This shaft turns a press's gear drive into 80 mm of slide stroke at 65 rpm. Distances run from its middle.

The rod's bearing, 90 mm bore and 99.6 mm wide, sits at 0. Main bushes of 70 mm bore reach from 95.2 to 217 mm on both sides.

Clutch side: keyed collars of 65 mm bore at 245.5 to 278.8 and 359.3 to 385.3 mm, and an end plate on one M16 bolt. Two rotating keys, 28 mm thick, lie from 231 to 385 mm on a radius of 32.5 mm, one opposite the throw, the other 120 degrees on, anticlockwise seen from the clutch end. The first brings in 4,500 N m.

Brake side: a keyed drum of 60 mm bore from 222 to 278 mm, and an end plate on two M10 bolts, 40 mm apart. The keys of collars and drum lie on the throw's side.

The rod presses with 250 kN, at worst 360 kN. The shaft must enter through a 150 mm frame bore. Dusty hall; 60 a year.

A throw of 40 mm gives the 80 mm stroke. The crank pin is worst off in bending. If each bush carries about 20 mm outside the web, 180 kN x 90 mm / 71,300 mm³ = 227 N/mm², at every overload. That calls for tempered 42CrMo4. I turn it from bar on three centres, as 60 a year don't pay for forging dies. Pin and journals are hardened and ground.

The webs are 140 mm discs, 45 mm thick, centred 25 mm off the axis. There they enclose pin and journal with 10 mm to spare, and the whole shaft passes the 150 mm bore when it is held 25 mm off centre. Fillets of 4 mm ease the corners at pin and journals.

Two half-round beds of 14 mm radius take the rotating keys. They end in a 4 mm blend, because the whole torque passes that end.

On the brake side the shaft stops 1 mm short of the drum's face, so the end plate clamps the drum and not the shaft.

CAD program (FreeCAD, mm):

```python
"""Crankshaft. Along z, the clutch end at +z and the throw on +y"""

import FreeCAD as App
import Part
from FreeCAD import Vector
from math import cos, radians, sin, sqrt, tan

STROKE = 80
THROW = STROKE / 2
JOURNAL_D, CRANK_PIN_D, CRANK_PIN_L, CRANK_BLEND = 70, 90, 100, 4
WEB_D, WEB_OFFSET, WEB_Y, WEB_EDGE = 140, 25, 95, 3
CLUTCH_D, CLUTCH_Y, HUB_END, HUB_FLOAT = 65, 245.5, 385, 0.3
SHAFT_END = HUB_END + HUB_FLOAT
DRUM_BORE, DRUM_Y, DRUM_W, DRUM_KEY_L = 60, 222, 56, 45
CLUTCH_TAP, END_TAP, END_BOLT_PITCH, CENTRE_DEPTH = (16, 28), (10, 24), 40, 8  # two bolts keep an end plate from turning loose
RUN = 0.08
SLIP = 0.02
SHELL_PLAY = 0.1
HUB_Y = (257, HUB_END)
BUSH_RECESS = (146, 4)
KEY_D = 28
KEY_BLEND = 4
KEY_Y = (231, HUB_END)
KEY_AT = (0, -CLUTCH_D / 2)
SECOND_KEY_TURN = 120
COLLAR_L = 26
SLEEVE_Y = (HUB_Y[0] - BUSH_RECESS[1] + COLLAR_L, HUB_END - COLLAR_L)
COLLAR_KEY_Y = (SLEEVE_Y[0] - 16, SLEEVE_Y[1] + COLLAR_L / 2)
COLLAR_KEY_L = 25
BRAKE_Y = DRUM_Y + DRUM_W / 2
METRIC = {3: (0.5, 3.4, 5.5, 2, 2.4, (3.2, 7, 0.5)), 4: (0.7, 4.5, 7, 2.8, 3.2, (4.3, 9, 0.8)), 5: (0.8, 5.5, 8, 3.5, 4.7, (5.3, 10, 1)),
          6: (1, 6.6, 10, 4, 5.2, (6.4, 12, 1.6)), 8: (1.25, 9, 13, 5.3, 6.8, (8.4, 16, 1.6)), 10: (1.5, 11, 16, 6.4, 8.4, (10.5, 20, 2)),
          12: (1.75, 13.5, 18, 7.5, 10.8, (13, 24, 2.5)), 16: (2, 17.5, 24, 10, 14.8, (17, 30, 3)), 20: (2.5, 22, 30, 12.5, 18, (21, 37, 3)),
          24: (3, 26, 36, 15, 21.5, (25, 44, 4))}
KEYS = {28: (8, 7, 4, 3.3), 60: (18, 11, 7, 4.4), 65: (18, 11, 7, 4.4), 130: (32, 18, 11, 7.4)}


def pos(x, y, z=0):
    return App.Placement(Vector(x, y, z), App.Rotation())


def down(x, y, z):
    return App.Placement(Vector(x, y, z), App.Rotation(Vector(1, 0, 0), 180))


def lift(z):
    return pos(0, 0, z)


def polar(r, angle, about=(0, 0)):
    return about[0] + r * cos(radians(angle)), about[1] + r * sin(radians(angle))


def circle_of(d, n, start=0, z=0):
    return [pos(*polar(d / 2, start + 360 * k / n), z) for k in range(n)]


KEY_BEDS = [App.Placement(Vector(0, 0, 0), App.Rotation(Vector(0, 0, 1), turn)) * pos(*KEY_AT) for turn in (0, SECOND_KEY_TURN)]
END_BOLTS = circle_of(END_BOLT_PITCH, 2)


def outline(corners):
    """A face of (r, z) or (r, z, blend), on the -y side of the axis; blended corners are square."""
    points = [Vector(0, -c[0], c[1]) for c in corners]
    bends = []
    for i, corner in enumerate(corners):
        p = points[i]
        if len(corner) == 3:
            a = (points[i - 1] - p).normalize() * corner[2]
            b = (points[(i + 1) % len(points)] - p).normalize() * corner[2]
            bends.append([p + a, p + (a + b) * (1 - sqrt(0.5)), p + b])
        else:
            bends.append([p])
    edges = []
    for bend, following in zip(bends, bends[1:] + bends[:1]):
        if len(bend) == 3:
            edges.append(Part.Arc(*bend).toShape())
        edges.append(Part.LineSegment(bend[-1], following[0]).toShape())
    return Part.Face(Part.Wire(edges))


def turned(corners, at=App.Placement()):
    """A half section (r, z), turned about z."""
    solid = outline(corners).revolve(Vector(0, 0, 0), Vector(0, 0, 1), 360)
    if solid.Volume < 0:
        solid.reverse()
    return solid.transformed(at.toMatrix())


def half_section(outside, inside=()):
    """Both run toward +z; without an inside, the piece is solid."""
    return [*outside, *[c for c in (inside or [(0, outside[0][1]), (0, outside[-1][1])])[::-1] if c not in outside]]


def mirrored(corners):
    """The same corners at the -z end."""
    return [(r, -z, *blend) for r, z, *blend in corners[::-1]]


def drill(d, depth, place):
    return Part.makeCylinder(d / 2, depth, Vector(0, 0, -depth)).transformed(place.toMatrix())


def tap(m, depth, place):
    """A blind metric thread, drilled three pitches deeper."""
    pitch = METRIC[m][0]
    return [drill(m, depth, place), drill(round(m - pitch + 0.01, 1), depth + 3 * pitch, place)]


def shaft_end(place):
    """A centre hole of 60 degrees between the two threads for an end plate."""
    tools = [turned([(0, 0), (0, -CENTRE_DEPTH), (CENTRE_DEPTH * tan(radians(30)), 0)], place)]
    for bolt in END_BOLTS:
        tools += tap(*END_TAP, place * bolt)
    return tools


def keyseat(d, z, length):
    """A round-ended seat along z, its floor on +y."""
    w, height, depth = KEYS[d][:3]
    r, h, y = w / 2, (length - w) / 2, d / 2 - depth
    a, b = Vector(-r, y, z - h), Vector(-r, y, z + h)
    c, e = Vector(r, y, z + h), Vector(r, y, z - h)
    wire = Part.Wire([
        Part.LineSegment(a, b).toShape(),
        Part.Arc(b, Vector(0, y, z + h + r), c).toShape(),
        Part.LineSegment(c, e).toShape(),
        Part.Arc(e, Vector(0, y, z - h - r), a).toShape(),
    ])
    return Part.Face(wire).extrude(Vector(0, height, 0))


JOURNAL_R, CRANK_PIN_R = (JOURNAL_D - RUN) / 2, (CRANK_PIN_D - SHELL_PLAY) / 2
CLUTCH_R, DRUM_SEAT_R, DRUM_END = (CLUTCH_D - SLIP) / 2, (DRUM_BORE - SLIP) / 2, DRUM_Y + DRUM_W - 1
CRANK_PIN = [(CRANK_PIN_R, CRANK_PIN_L / 2, CRANK_BLEND), *[(CRANK_PIN_R + CRANK_BLEND + 1, CRANK_PIN_L / 2 + z) for z in (0, 1)]]
CRANK_WEB = [(WEB_D / 2 - WEB_EDGE, CRANK_PIN_L / 2), (WEB_D / 2, CRANK_PIN_L / 2 + WEB_EDGE), (WEB_D / 2, WEB_Y - WEB_EDGE), (WEB_D / 2 - WEB_EDGE, WEB_Y)]
JOURNAL = [*[(JOURNAL_R + CRANK_BLEND + 1, WEB_Y - z) for z in (1, 0)], (JOURNAL_R, WEB_Y, CRANK_BLEND)]
CLUTCH_END = [*JOURNAL, (JOURNAL_R, CLUTCH_Y - 0.5), (JOURNAL_R - 0.5, CLUTCH_Y), (CLUTCH_R, CLUTCH_Y), (CLUTCH_R, SHAFT_END - 1), (CLUTCH_R - 1, SHAFT_END)]
BRAKE_END = mirrored([*JOURNAL, (JOURNAL_R, DRUM_Y - 1), (JOURNAL_R - 1, DRUM_Y), (DRUM_SEAT_R, DRUM_Y), (DRUM_SEAT_R, DRUM_END - 1), (DRUM_SEAT_R - 1, DRUM_END)])
CRANK_KEYSEATS = [(CLUTCH_D, COLLAR_KEY_Y[0], COLLAR_KEY_L), (CLUTCH_D, COLLAR_KEY_Y[1] + COLLAR_KEY_L / 2, 2 * COLLAR_KEY_L), (DRUM_BORE, -BRAKE_Y, DRUM_KEY_L)]
KEY_BED_L, DRUM_TIP = SHAFT_END - KEY_Y[0] + HUB_FLOAT, down(0, 0, -DRUM_END)
KEY_BED = [(KEY_D / 2, -KEY_BED_L, KEY_BLEND), (KEY_D / 2, 0)]  # the whole torque passes its blended end

pin = turned(half_section(mirrored(CRANK_PIN) + CRANK_PIN), pos(0, THROW))
webs = [turned(half_section(web), pos(0, WEB_OFFSET)) for web in (CRANK_WEB, mirrored(CRANK_WEB))]
ends = [turned(half_section(end)) for end in (CLUTCH_END, BRAKE_END)]
part = pin.multiFuse(webs + ends).removeSplitter()

tools = [turned(half_section(KEY_BED), bed * lift(SHAFT_END)) for bed in KEY_BEDS]
tools += [keyseat(*seat) for seat in CRANK_KEYSEATS]
tools += tap(*CLUTCH_TAP, lift(SHAFT_END))
tools += shaft_end(DRUM_TIP)
for tool in tools:
    part = part.cut(tool)

result = part
Part.show(result)
```
